At each end of a potted transformer's battery winding, a terminal has to bring 170 A at 40 kHz from a stranded lead, 9.4 mm across and holding 44 mm² of copper, to a flat copper strap 3 mm thick. Heights count from the pot's mouth: the lead comes up from below, the strap lies at 20 mm under an M5 × 12 screw with a 1.2 mm washer, and between them a plastic plate with a hexagonal socket, 14.1 mm across flats, reaches from −2 to 8 mm and takes the screw's 3 N m. Two terminals stand 20 mm apart and must not touch, the compound round their feet may reach 130 °C, and the yearly need is 80,000.

Copper carries the current and takes solder, and it heads well cold, which suits 80,000 a year. The blank is headed to a cupped hexagon, then drilled, tapped and tinned.

The hexagon is 14 across flats, to fit the socket and pass the screw's torque to it. At 40 kHz the current keeps to the outer 0.33 mm, or 48.5 × 0.33 = 16 mm². Over 20 mm of height that loses 170² × 1.75 × 10⁻⁵ × 20 / 16 = 0.6 W, which is harmless.

The foot has a solder cup of 9.5 bore, 0.1 wider than the lead, and 8.5 deep.

A round flange, 18 across and 1.5 thick, stops under the plate and so sets the top at 20 mm. It leaves 2 mm to the next post.

The M5 thread is 11 deep, and the screw enters 12 − 3 − 1.2 = 7.8 mm. Under it, 2.4 mm of solid copper keeps solder out.

CAD program (CadQuery, mm):

```python
"""Primary post."""

import math

import cadquery as cq

PITCH = {3: 0.5, 4: 0.7, 5: 0.8, 6: 1, 8: 1.25, 10: 1.5}  # ISO 261 coarse
SEAL_ROOM = 2
PRIMARY_POST = (14, 9.5)
POST_L = 20
POST_THREAD = 11
SOLDER_CUP = 5
HEADER_T = SEAL_ROOM
SOCKET_WALL = 2
POST_FLANGE = 1.5
POST_FOOT = -HEADER_T - POST_FLANGE


def tap_blind(body, d, depth):
    body = body.faces(">Z").workplane().hole(d, depth)
    return body.faces(">Z").workplane().hole(d - PITCH[d], depth + 2 * PITCH[d])


def post_flange(flats):
    return (
        cq.Workplane("XY", origin=(0, 0, POST_FOOT))
        .circle(flats / 2 + SOCKET_WALL)
        .extrude(POST_FLANGE)
    )


def hexagon(flats, z=0):
    return cq.Workplane("XY", origin=(0, 0, z)).polygon(
        6, flats / math.cos(math.pi / 6)
    )


flats, cup = PRIMARY_POST

post = (
    post_flange(flats)
    .union(hexagon(flats, -HEADER_T).extrude(HEADER_T + POST_L))
    .faces("<Z")
    .workplane()
    .hole(cup, SOLDER_CUP - POST_FOOT)
)

result = tap_blind(post, 5, POST_THREAD)
```
